A toothed belt in a laser cutter is tensioned by sliding its idler's plate along a flat mounting face. This part is the fixed abutment for the M5 x 25 mm screw that pushes the plate. The screw must meet the plate's edge halfway up its 10 mm thickness, 5 mm off the mounting face. Two M4 threads in that face wait 15 mm from the plate's edge, 9 mm either side of the screw's line. The plate needs another 4 mm of travel, and the push reaches 500 N. The screw is turned again whenever the belt is serviced. Three belts per machine make 60 a year.

A thread that is turned at each service, under load, should be in steel. The block is S235 bar, sawn to 12 x 30 x 10 mm and zinc-plated.

At 10 mm thick it matches the plate, so an M5 thread through the middle of its thickness is 5 mm off the face and pushes the plate squarely. The thread is 12 mm long, more than twice its diameter. With the block centred 15 mm from the plate, the screw's head still stands 4 mm clear, which is the travel asked for.

Two 4.5 mm holes, 18 mm apart, take the M4 screws. They lie either side of the push, so it doesn't turn the block. With about 2 kN of clamping each and a friction of 0.15, they hold 600 N before the block shifts at all. Between each hole and the M5 thread, 4.25 mm of steel remains.

CAD program (CadQuery, mm):

```python
"""Jack block. Its screw pushes the idler plate to tension the belt."""

import cadquery as cq

CLEAR = {3: 3.4, 3.5: 4, 4: 4.5, 5: 5.5, 6: 6.6, 8: 9, 10: 11}  # clearance holes
MOUNT_T = 10
JACK_SCREWS = (-9, 9)

result = (
    cq.Workplane("XY")
    .box(12, 30, MOUNT_T, centered=(True, True, False))
    .faces(">Z")
    .workplane(origin=(0, 0, MOUNT_T))
    .pushPoints([(0, y) for y in JACK_SCREWS])
    .hole(CLEAR[4])
    .cut(cq.Workplane("YZ", origin=(-6, 0, MOUNT_T / 2)).circle(5 / 2).extrude(12))
)
```
